Design the straight member between the hinge of a pallet truck's handle and its plastic hand grips. Distances run along the handle from the hinge axis. A cast knuckle, whose stub can be shaped to suit, ends at 70 mm and is welded on. The grips and their shells are held from behind by four M5 screws, at 257 and 288 mm, 14 mm either side of the middle; a threaded plate for them can be welded inside. The plastic leaves a space 61 mm wide and 59 deep, and a circuit board begins at 301. A 5 mm lead must run up inside, with room for two loose turns of slack. A person may lean on the lowered handle with 750 N, 435 mm from the hinge. 300 a year.

The lead has to run inside and the load is bending, so a rectangular steel tube answers both. A stock size of 57.2 x 44.5 mm with a 3.2 mm wall fits the plastic's 61 x 59, and its 50.8 x 38.1 inside takes the lead's two turns.

It is sawn to 228 mm, from the knuckle at 70 to 298, which keeps it 3 mm short of the circuit board and 10 mm past the last screws. The only other work is four 5.5 mm holes, drilled through the rear wall alone.

The load is greatest at the knuckle: 750 N x 365 mm = 274 N m. The tube's section modulus that way is about 7,740 mm³ with its rounded corners, so the stress is about 35 MPa. S235 is ample and welds well to the knuckle.

The part in CadQuery (millimetres):

```python
"""Tiller arm."""

import cadquery as cq

TUBE_WALL = 3.175
CLEAR = {3: 3.4, 4: 4.5, 5: 5.5, 6: 6.6, 8: 9, 10: 11}
ARM_Y = 20
ARM_WIDE = 57.15
ARM_DEEP = 44.45
ARM_FROM = 70
ARM_TO = 298
ARM_REAR = ARM_Y + ARM_DEEP / 2
NECK_SCREWS, SPINE_SCREWS = ([(-14, z), (14, z)] for z in (257, 288))


def bar(wide, deep, r):
    """A bar with rounded corners, as long as the arm."""
    return (
        cq.Workplane("XY", origin=(0, ARM_Y, ARM_FROM))
        .rect(wide, deep)
        .extrude(ARM_TO - ARM_FROM)
        .edges("|Z")
        .fillet(r)
    )


arm = bar(ARM_WIDE, ARM_DEEP, 2 * TUBE_WALL).cut(
    bar(ARM_WIDE - 2 * TUBE_WALL, ARM_DEEP - 2 * TUBE_WALL, TUBE_WALL)
)

screw_holes = (
    cq.Workplane("XZ", origin=(0, ARM_REAR, 0))
    .pushPoints(NECK_SCREWS + SPINE_SCREWS)
    .circle(CLEAR[5] / 2)
    .extrude(TUBE_WALL)
)

result = arm.cut(screw_holes)
```
